At each outer end of a cargo robot's hull, a removable cover is screwed down on a foam gasket, and this part gives it a firm seat while leaving the bay behind open for service. From the centreline and the inner bottom, the hull is 714 mm wide inside and 301 high to the deck; the cover has M6 screws at (78, 22), (232, 22), (325, 22), (325, 107), (78, 283) and (175, 283) on either side, hinge screws M6 at (270, 283) and (310, 283), and M12 towing eyes with nuts behind at (325, 217). One eye may have to take the whole 3.0 kN tow, each hinge pair bears up to 1.0 kN downward or inward, and we need 200 a year for wet, muddy use.

The cover needs a flat face all round, with threads that can be used from outside. A ring cut from 6 mm S355 plate gives both, and it welds into the steel hull as a stiffener for the open end.

The outline is the full 714 x 301 mm section with 4 mm chamfers at the lower bends. The window is 614 x 228 mm with 15 mm corners. That leaves 39 mm below, 34 above and 50 at the sides, so every screw has metal around it for the gasket to bear on.

The M6 holes are tapped in the plate, six turns of thread, after welding, so heat and spatter do not spoil them. The towing eyes pass through 13.5 mm holes to nuts behind. Their pull then bears on the plate's back instead of on a thread in 6 mm of steel.

The model, in CadQuery:

```python
"""End frame. x runs outward from the middle of the hull, y from its centreline, and z up from the ground: the inner bottom is at z = 233."""

import cadquery as cq

SIDES = (-1, 1)
CLEAR = {3: 3.4, 4: 4.5, 5: 5.5, 6: 6.6, 8: 9, 10: 11, 12: 13.5}  # ISO 273, medium
HULL_W, SHEET = 720, 3
WALL_IN = HULL_W / 2 - SHEET
BOTTOM = 230
FLOOR = 545
BILGE = BOTTOM + SHEET
HULL_END = 750
GASKET = 2
PLATE_X = HULL_END - SHEET
FRAME_X, FRAME_T = PLATE_X - GASKET, 6
DECK_T = 6
DECK_TOP = FLOOR - SHEET - GASKET
DECK = DECK_TOP - DECK_T
END_WINDOW = (614, 272, 500)  # width, sill, lintel
END_BOLTS = [(s * y, z) for y, z in ((78, 255), (232, 255), (325, 255), (325, 340), (78, 516), (175, 516)) for s in SIDES]
TOW_EYES = [(s * 325, 450) for s in SIDES]
HINGE_Z = 536
HINGE_Y = 290
LEAF_HOLE = 20
LEAF_PITCH = 40


def span(y0, y1, z0, z1):
    """A plate of the frame's thickness between its edges."""
    return (
        cq.Workplane("YZ", origin=(FRAME_X - FRAME_T, 0, 0))
        .pushPoints([((y0 + y1) / 2, (z0 + z1) / 2)])
        .rect(y1 - y0, z1 - z0)
        .extrude(FRAME_T)
    )


def hull_section():
    """The inside of the hull up to the deck. The lower corners clear the bends."""
    return span(-WALL_IN, WALL_IN, BILGE, DECK).faces("<Z").edges("|X").chamfer(4)


def hinge_screws():
    return [(s * HINGE_Y + k * LEAF_PITCH / 2, HINGE_Z - LEAF_HOLE) for s in SIDES for k in SIDES]


def end_window():
    width, sill, lintel = END_WINDOW
    return span(-width / 2, width / 2, sill, lintel).edges("|X").fillet(15)


result = (
    hull_section()
    .cut(end_window())
    .pushPoints(END_BOLTS + hinge_screws())
    .circle(6 / 2)
    .cutBlind(FRAME_T)
    .pushPoints(TOW_EYES)
    .circle(CLEAR[12] / 2)
    .cutBlind(FRAME_T)
)
```
